Smooth wheels guide a toothed drive belt round its pulley on a robot's slides. They run on the belt's back. Requirements for one wheel:

- Belt: 30 mm wide, with steel cords. Its back must not be bent round less than 100 mm diameter. The toothed pulley's flanges keep it in line.
- Datum: the belt's middle plane. The wall that carries the wheel's fixed axle is 20 mm to one side.
- Nearest neighbour: the toothed pulley, 88 mm across its flanges, with its axis 98.5 mm away.
- Bearings: two sealed 6202 (15 × 35 × 11), their outer faces 15 mm either side of the datum, with an 8 mm ring between the inner races.
- Peak belt pull 2.3 kN, wrapped up to 154° round the wheel.
- Belt speed to 1.3 m/s, starting and stopping all day.
- 600 wheels a year.

Two limits fix the diameter. The belt's back needs at least 100 mm, and the pulley's flange leaves a radius of 98.5 − 44 = 54.5 mm. I take 100 mm, which leaves 4.5 mm of air.

The rim is 34 mm wide, 2 mm more than the belt on each side, and clears the wall by 3 mm. It has no flanges, as the pulley guides the belt. Its edges have 1 mm chamfers.

The belt pushes with 2 × 2.3 × sin 77° = 4.5 kN. Shared by two seats of 35 × 11 mm, that is about 6 MPa, so 6061-T6 aluminium is ample and keeps the wheel light to accelerate. The outer rings turn under a fixed load and would creep in a loose seat. The seats are therefore 0.02 mm under the ring size. A shoulder 8 mm long and 31 mm in bore sets the bearings apart.

The wheel is turned and bored from bar, then finished from the other side in a collet.

The part in CadQuery (millimetres):

```python
"""Idler."""

import cadquery as cq

IDLER_D, IDLER_W = 100, 34  # the least diameter for the back of the belt
BEARING_D = 35
BEARING_W = 11
BEARING_SPAN = 30
SEAT_FIT = 0.02
LEAD_IN = 0.5


def turned(profile):
    """The solid that a profile of (diameter, z) sweeps about z."""
    return cq.Workplane("XZ").polyline([(d / 2, z) for d, z in profile]).close().revolve(360, (0, 0), (0, 1))


def wheel_bore(width):
    """Two bearing seats with a shoulder between them, as (diameter, z) from one face to the other."""
    seat, shoulder = BEARING_D - SEAT_FIT, BEARING_SPAN / 2 - BEARING_W
    half = [(seat + 2 * LEAD_IN, width / 2), (seat, width / 2 - LEAD_IN), (seat, shoulder), (BEARING_D - 4, shoulder)]
    return half + [(d, -z) for d, z in half[::-1]]


idler = turned([(IDLER_D, IDLER_W / 2), *wheel_bore(IDLER_W), (IDLER_D, -IDLER_W / 2)])
idler = idler.edges(cq.selectors.RadiusNthSelector(-1)).chamfer(1)

result = idler
```
